This disc turns at 100 rpm above a heater and carries nineteen sapphire wafers through LED growth at 1,200 °C. Heights are from the support ring's seat, radii from the axis.

- Wafers: 50.8 ± 0.1 mm across, 0.43 mm thick, on at most three radii; never squeezed, caught if laid 0.5 mm aside, held if lifted 0.8 mm. Positions must be countable.
- Seat: radius 132 to 146.9 mm, inside an 8 mm high collar. The heater fills the opening.
- Six drive lugs, 60° apart: 35 mm wide, 2.3 mm high, radius 132 to 141 mm, outer corners rounded 4 mm.
- Thermocouple: 6 mm across, on the axis, tip at 2 mm. Shield its side without contact.
- Lifting fork: 3 mm tines above the collar, needing a 3 mm ledge.
- Room: radius 153 mm hot, height 17 mm. Mass: 1.7 kg.
- Hydrogen, ammonia, chlorine; no dust.
- 300 a year.

Low mass at 1,200 °C points to graphite, and ammonia demands a seal: 0.1 mm of silicon carbide with nearly the same expansion. The disc is turned, then milled, and all sizes here are before coating.

Pockets are 51.6 mm across. The coat leaves 0.6 mm of play, of which hot sapphire takes 0.24 mm. At 1.8 mm deep, they hold a lifted wafer, and a 60° chamfer guides in one laid aside. They lie at 0, 53 and 102.4 mm from the axis, all within the heater's opening. A shallow mark near the rim starts the count.

The 293 mm body centres in the collar. A 302 mm lip, its underside 12 mm up, gives the fork its ledge.

Hollowing the underside by 3 mm saves 0.3 kg and leaves a foot ring on the seat. Six recesses, 36 mm wide and open inward, take the lugs. A central bead with a 10 mm bore shields the thermocouple and ends 0.5 mm above the seat.

The model, in FreeCAD:

```python
"""Susceptor."""

import math
import FreeCAD as App
import Part
from FreeCAD import Vector

COAT = 0.1  # silicon carbide on every face; the sizes below are the bare graphite's
LIP_D = 302
LIP_T = 3
LIP_R = 2
BODY_D = 293  # centres the disc in the reactor's support ring
BODY_R = 1  # leads the body into that ring
HEIGHT = 15
EDGE_R = 0.5  # eases the coat round the corners of the underside and the mark
WAFER_D = 50.8
WAFER_PLAY = 0.6  # cold and coated: 0.24 for sapphire's growth at 1200 C, the rest for wafer, cut and coat
POCKET_D = WAFER_D + WAFER_PLAY + 2 * COAT
POCKET_DEPTH = 1.8  # one plain wall down to a square corner, so that a wafer flung against it stays flat
MOUTH_CHAMFER = 0.2  # guides the wafer in, and breaks the edge for the coat
MOUTH_ANGLE = 60  # from the top face
PITCH = 53
INNER_N = 6
OUTER_N = 12
OUTER_START = 180 / OUTER_N
OUTER_R = 2 * PITCH * math.cos(math.radians(OUTER_START))  # one pitch from the nearest inner pocket
MARK_AT = (-131, 0)
MARK_D = 6.3
MARK_DEPTH = 0.25
FOOT_BORE = 264  # the foot ring stands on the support ring, outside the wafers
FOOT_H = 3
FOOT_CHAMFER = 0.5  # leads the drive lugs in
BEAD_D = 16  # shields the tip of the reactor's thermocouple
BEAD_BORE = 10
BEAD_H = 2.5
KEY_N = 6  # recesses for the support ring's drive lugs, open toward the axis
KEY_W = 36
KEY_OUT = 142
KEY_R = 3.5
KEY_NOSE_R = 1  # where a flank meets the foot's bore


def edges_at(shape, height, rings):
    """The level edges at a height: the full circles, or else all the others."""
    return [
        e for e in shape.Edges
        if abs(e.CenterOfMass.z - height) < 1e-5 and (len(e.Vertexes) == 1) == rings
    ]


def hollow_profile():
    """The foot ring's bore with the drive recesses, at z = 0."""
    bore_r = FOOT_BORE / 2
    flank_y = KEY_W / 2

    # One flank, from the bore out to the end of the recess
    nose_y = flank_y + KEY_NOSE_R
    nose = Vector(math.sqrt((bore_r + KEY_NOSE_R) ** 2 - nose_y**2), nose_y, 0)
    nose_start = nose * (bore_r / (bore_r + KEY_NOSE_R))
    nose_end = Vector(nose.x, flank_y, 0)
    nose_mid = nose + ((nose_start + nose_end) * 0.5 - nose).normalize() * KEY_NOSE_R
    corner = Vector(KEY_OUT - KEY_R, flank_y - KEY_R, 0)
    diagonal = KEY_R * math.sqrt(0.5)
    a = [
        nose_start, nose_mid, nose_end,
        corner + Vector(0, KEY_R, 0), corner + Vector(diagonal, diagonal, 0), corner + Vector(KEY_R, 0, 0),
    ]
    b = [Vector(v.x, -v.y, 0) for v in a]

    # Out along one flank, back along the other, then the bore as far as the next recess
    start = math.degrees(math.atan2(nose.y, nose.x))
    key = [
        Part.Arc(b[0], b[1], b[2]).toShape(),
        Part.makeLine(b[2], b[3]),
        Part.Arc(b[3], b[4], b[5]).toShape(),
        Part.makeLine(b[5], a[5]),
        Part.Arc(a[5], a[4], a[3]).toShape(),
        Part.makeLine(a[3], a[2]),
        Part.Arc(a[2], a[1], a[0]).toShape(),
        Part.makeCircle(bore_r, Vector(0, 0, 0), Vector(0, 0, 1), start, 360 / KEY_N - start),
    ]
    edges = [
        e.rotated(Vector(0, 0, 0), Vector(0, 0, 1), i * 360 / KEY_N)
        for i in range(KEY_N) for e in key
    ]
    return Part.Face(Part.Wire(edges))


def plain_disc():
    """The disc with its underside, before the top is cut."""
    shoulder = HEIGHT - LIP_T
    body = Part.makeCylinder(BODY_D / 2, shoulder)
    lip = Part.makeCylinder(LIP_D / 2, LIP_T, Vector(0, 0, shoulder))
    disc = body.fuse(lip).removeSplitter()
    for height, radius in ((0, BODY_R), (shoulder, EDGE_R), (HEIGHT, LIP_R)):
        disc = disc.makeFillet(radius, edges_at(disc, height, True))

    # Hollow inside the foot ring, with the drive recesses
    disc = disc.cut(hollow_profile().extrude(Vector(0, 0, FOOT_H)))
    disc = disc.makeFillet(EDGE_R, edges_at(disc, FOOT_H, False))
    disc = disc.makeChamfer(FOOT_CHAMFER, edges_at(disc, 0, False))

    # Thermocouple bead
    tip = FOOT_H - BEAD_H
    bead = Part.makeCylinder(BEAD_D / 2, BEAD_H, Vector(0, 0, tip))
    bead = bead.cut(Part.makeCylinder(BEAD_BORE / 2, BEAD_H, Vector(0, 0, tip)))
    disc = disc.fuse(bead).removeSplitter()
    return disc.makeFillet(EDGE_R, edges_at(disc, tip, True) + edges_at(disc, FOOT_H, True))


def dish_reach(diameter, depth, corner):
    """A shallow dish's floor runs out in part of a corner radius: how far from the middle the whole radius reaches."""
    return diameter / 2 + corner - math.sqrt(corner**2 - (corner - depth) ** 2)


def dish(diameter, depth, corner):
    """What cuts such a dish into a face at z = 0."""
    cutter = Part.makeCylinder(dish_reach(diameter, depth, corner), 2 * corner, Vector(0, 0, -depth))
    return cutter.makeFillet(corner, edges_at(cutter, -depth, True))


def pocket_centres():
    """One pocket in the middle, six round it and twelve outside."""
    centres = [(0, 0)]
    for radius, count, start in ((PITCH, INNER_N, 0), (OUTER_R, OUTER_N, OUTER_START)):
        for i in range(count):
            angle = math.radians(start + i * 360 / count)
            centres.append((radius * math.cos(angle), radius * math.sin(angle)))
    return centres


disc, centres = plain_disc(), pocket_centres()
mark = dish(MARK_D, MARK_DEPTH, EDGE_R)

# Wafer pockets, with their mouths
mouth_depth = MOUTH_CHAMFER * math.tan(math.radians(MOUTH_ANGLE))
pocket = Part.makeCylinder(POCKET_D / 2, POCKET_DEPTH - mouth_depth, Vector(0, 0, -POCKET_DEPTH))
mouth = Part.makeCone(POCKET_D / 2, POCKET_D / 2 + MOUTH_CHAMFER, mouth_depth, Vector(0, 0, -mouth_depth))
pocket = pocket.fuse(mouth)
susceptor = disc.cut([pocket.translated(Vector(x, y, HEIGHT)) for x, y in centres])

# Index mark
susceptor = susceptor.cut(mark.translated(Vector(*MARK_AT, HEIGHT)))

result = susceptor
Part.show(result)
```
